Wires run through the middle of a robot joint, inside a motor shaft that spins at 3,030 rpm. They need a guard that turns with the slow output, and the same part brings the output's angle to an encoder at the rear. Distances are from its front end.
- Front: bonded into the output flange, bore 8.04, 6.2 mm deep.
- A lip seal for an 8 mm shaft, on the spinning side, runs from 6.7 to 11.7 mm.
- The spinning shaft's bore is 9 mm.
- Rear ball bearing, 8 mm bore, from 105.9 to 109.4 mm.
- Encoder hub, bore 8.03, from 111.1 to 118.1 mm; its M2.5 set screw bears at 115.9 mm.
- Wires: two of 1.8 mm and one of 2.4 mm, loose.
- The encoder must read the output within 1.8°.
- Grease at the seal. 1,000 a year.

Between a 9 mm bore that spins and a bundle 4.4 mm across, a thin tube is all that fits. It is 7.99 mm outside and 6.5 mm inside: 0.5 mm clear of the shaft, and loose enough for the wires to twist.

The seal lip passes at π × 0.008 × 3,030 / 60 = 1.3 m/s. Stainless 304 won't rust under it, and the outside is ground for the seal and the bearing. But bare 304 is too soft for the lip: drawn tube is usually under 30 HRC, and a lip seal wants about 45. The lip would wear a groove and let grease past. So the outside is hard chromed, which gives the lip over 60 HRC: it is ground to 7.95 mm, plated, and ground again to 7.99 mm, which leaves 0.02 mm of chrome. Drawn tube already has the section, so the rest is cutting to 118.1 mm and breaking the edges by 0.2 mm, both before plating.

A set screw on a round tube would raise a burr and could slip. A flat over the last 4.5 mm gives it a face and fixes the hub's angle. The flat is about 0.25 mm deep, because the wall is only 0.75 mm and 0.5 mm has to stay under the screw. It is ground in last, since a milling cutter could chip the chrome.

The model, in build123d:

```python
"""Cable tube 17. Its front end is at z = -65.7, and +Z runs to its rear."""

import math
from dataclasses import dataclass
from build123d import *

TAP_ROOM = 1  # thread beyond a screw's tip
BAND_WALL = 1.2
SEAT_BACK = 1  # the spigot's face bears this far behind the band
SEAT_WIDTH = 7
SCREW_SINK = 0.15
REAR_WALL = 3
GEAR_INSET = 2
SPLINE_WIDTH = 6
PLATE = 3.5
PILOT_PLAY = 0.01  # the tube's outside is ground this far under 8 mm
WEB = 8
SHAFT_INSET = 13.5  # from the gear's output face to the shaft's nose
SLEEVE_LENGTH = 4
TUBE_D = 8
TUBE_BORE = 6.5
TUBE_SEAT = 6.2
TUBE_FLAT = 0.25
TUBE_EDGE = 0.2
TUBE_GROUND = TUBE_D - PILOT_PLAY  # g5, over 0.02 of hard chrome for the seal's lip: it slips into its bearing, with a light retaining compound
RING_WIDTH = 1.5
HUB_FLANGE = 1
HUB_BODY = 4.5
READER = 2
AIR_GAP = 0.5
ENCODER_PLATE = 3.42
DRIVE_PLATE = 1.9
LOWER_PILLAR = 24
UPPER_PILLAR = 13
SPACER = 3
BOARD = 1.6
ENCODER_PLATE_Z = LOWER_PILLAR
SLOW_HUB_Z = ENCODER_PLATE_Z + ENCODER_PLATE + READER + AIR_GAP
HUB_LENGTH = RING_WIDTH + HUB_FLANGE + HUB_BODY
DRIVE_PLATE_Z = ENCODER_PLATE_Z + ENCODER_PLATE + UPPER_PILLAR
BOARD_Z = DRIVE_PLATE_Z + DRIVE_PLATE + SPACER


@dataclass(frozen=True)
class Size:
    """A size of joint module. Its origin is where the axes of the T cross; +Z runs to the cap, +X out of the side port."""

    name: str
    d: float
    front: float  # to the output end
    rear: float  # to the cap's end
    seam: float  # to the cap's edge, on the axis
    port: float  # to the port's band
    band: float
    blend: float
    cap_edge: float
    post_r: float
    post: float
    spigot: float
    screw: float
    radial_screws: int
    radial_length: float
    gear_d: float
    gear_length: float
    pitch_d: float
    spline_d: float
    race_d: float
    fixed_circle: float
    fixed_screws: int
    fixed_length: float
    output_circle: float
    output_screws: int
    ratio: int
    stator_d: float
    stack: float
    winding: float
    rotor_d: float
    brake_d: float
    brake_torque: float
    lead_r: float
    rated: float
    peak: float
    watts: int
    grams: tuple  # gear, stator, rotor, brake

    r = property(lambda s: s.d / 2)
    gear_z = property(lambda s: GEAR_INSET - s.front)
    gear_back = property(lambda s: s.gear_z + s.gear_length)
    ring_z = property(lambda s: s.gear_z + SPLINE_WIDTH + AIR_GAP)
    shoulder_z = property(lambda s: s.gear_back + PLATE)
    stack_z = property(lambda s: s.shoulder_z + 1 + s.winding)
    web_z = property(lambda s: s.stack_z + s.stack + s.winding + 1)
    sleeve_z = property(lambda s: s.web_z - AIR_GAP - SLEEVE_LENGTH)
    deck_z = property(lambda s: s.web_z + WEB)
    nose_z = property(lambda s: s.gear_z + SHAFT_INSET)
    face_z = property(lambda s: -s.front - s.band - SEAT_BACK)
    board_top = property(lambda s: s.deck_z + BOARD_Z + BOARD)
    board_r = property(lambda s: s.post_r + 4)
    plate_r = property(lambda s: s.lead_r - 3.5)
    sleeve_r = property(lambda s: max(s.stator_d / 2 + 3, s.post_r + 2.5))
    harness_x = property(lambda s: min(s.sleeve_r + 1.7, s.r - REAR_WALL - 3.5))
    brake_circle = property(lambda s: s.brake_d - 6)
    fixed_thread = property(lambda s: s.ring_z + s.fixed_length - s.shoulder_z + TAP_ROOM)
    collar_r = property(lambda s: s.r - BAND_WALL)
    radial_z = property(lambda s: s.band / 2 + 0.1)
    dowel_y = property(lambda s: (s.spigot - SEAT_WIDTH) / 2)
    radial_angles = property(lambda s: spread(s.radial_screws, 90 - 90 / s.radial_screws))
    output_angles = property(lambda s: spread(s.output_screws, 90 + 90 / s.radial_screws))
    fixed_angles = property(lambda s: spread(s.fixed_screws, 180 / s.fixed_screws))
    radial_thread = property(lambda s: s.radial_length + SCREW_SINK - (s.collar_r - s.spigot / 2) + TAP_ROOM)


LARGE = Size(
    "17", d=90.6, front=61.5, rear=77.5, seam=36.5, port=50.5, band=10.5, blend=5, cap_edge=10, post_r=33, post=12,
    spigot=80, screw=3, radial_screws=12, radial_length=10,
    gear_d=80, gear_length=26.5, pitch_d=43, spline_d=60, race_d=60.6, fixed_circle=74, fixed_screws=12, fixed_length=30, output_circle=54, output_screws=16, ratio=101,
    stator_d=64, stack=25, winding=5, rotor_d=38, brake_d=48, brake_torque=0.62, lead_r=30.5, rated=31, peak=70, watts=200, grams=(580, 300, 110, 120))


def spread(count, first=0):
    return [first + k * 360 / count for k in range(count)]


def tan(angle):
    return math.tan(math.radians(angle))


def contour(corners):
    """Corners (r, z) or (r, z, edge) as points (r, z, radius of the arc that ends there). A positive edge is a chamfer, a negative one a radius."""
    points = []
    for k, (r, z, *edge) in enumerate(corners):
        if not edge:
            points.append((r, z, 0))
            continue
        here = Vector(r, z)
        back, ahead = ((Vector(*corners[i % len(corners)][:2]) - here).normalized() for i in (k - 1, k + 1))
        leg = edge[0] if edge[0] > 0 else -edge[0] / tan(back.get_angle(ahead) / 2)
        a, b = here + back * leg, here + ahead * leg
        points += [(a.X, a.Y, 0), (b.X, b.Y, 0 if edge[0] > 0 else math.copysign(edge[0], back.cross(ahead).Z))]
    return points


def section(*runs):
    """The half section of a round piece, from runs of corners."""
    points = contour([corner for run in runs for corner in run])
    with BuildSketch(Plane.XZ) as sketch:
        with BuildLine():
            for a, b in zip(points, points[1:] + points[:1]):
                if b[2]:
                    RadiusArc(a[:2], b[:2], b[2])
                elif math.dist(a[:2], b[:2]) > 1e-6:
                    Line(a[:2], b[:2])
        make_face()
    return sketch.sketch


def ring(bore, outside, z0, z1, edge=0):
    """The half section of a plain ring."""
    return section([(d / 2, z, edge) if edge else (d / 2, z) for d, z in ((bore, z0), (outside, z0), (outside, z1), (bore, z1))])


def cable_tube_ends(s):
    return s.gear_z - TUBE_SEAT, s.deck_z + SLOW_HUB_Z + HUB_LENGTH


s = LARGE

with BuildPart() as tube:
    revolve(ring(TUBE_BORE, TUBE_GROUND, *cable_tube_ends(s), TUBE_EDGE), Axis.Z)
    with Locations((TUBE_FLAT - TUBE_D / 2, 0, cable_tube_ends(s)[1])):  # the flat for the encoder hub's set screw
        Box(1, TUBE_D, HUB_BODY, align=(Align.MAX, Align.CENTER, Align.MAX), mode=Mode.SUBTRACT)

result = tube.part
```
